On the ball screw that lifts our robot's tool, a belt pulley has to stand a fixed 30 mm above the upper of two angular-contact bearings. I need the part that keeps them apart. It slides over the screw's 10 mm journal and turns with it.

A locknut under the bearings draws the whole stack together, so your part carries the bearings' preload as well as the lift's force, 600 N at peak. It may touch only the bearing's inner ring, which is 15 mm across at its face; the outer ring starts at 21 mm. On its way up it passes a fixed lip of 21.5 mm bore. Any tilt of the end faces would bend the screw. Dry indoor use, 30 a year.

A plain tube does this. I turn it from 303 stainless bar, ream the bore and face the second end in a collet, which keeps both faces square to the bore. The steel needs no plating that would alter its length.

The length is 30 mm, straight from the pulley's place. The bore is 10.02 mm, so it slides on the journal without room to sit off centre.

The outside is 14 mm. That stays 0.5 mm inside the edge of the inner ring, well clear of the outer ring, and leaves 3.75 mm all round in the fixed lip. The end face is still 75 mm² (π/4 × (14² − 10²)), so the lift's 600 N adds only 8 MPa to the preload.

CAD program (OpenSCAD, mm):

```openscad
// Screw spacer.

$fn = 96;

SLIP = 0.02;
BELT_ROOM = 1;
PULLEY_RIM = 1;
LIFT_BELT_W = 12;
LIFT_BELT_Z = 34.5;
LIFT_FACE = LIFT_BELT_W + BELT_ROOM;
FIXED_BEARING = [10, 26, 8];  // two 7000
FIXED_TOP = -3;
SCREW_SPACER_D = 14;
PULLEY_FOOT = LIFT_BELT_Z - (LIFT_FACE / 2 + PULLEY_RIM);

eps = 0.01;

module ring(bore, outside, length) {
    difference() {
        cylinder(d = outside, h = length);
        translate([0, 0, -eps])
            cylinder(d = bore, h = length + 2 * eps);
    }
}

ring(FIXED_BEARING[0] + SLIP, SCREW_SPACER_D, PULLEY_FOOT - FIXED_TOP);
```
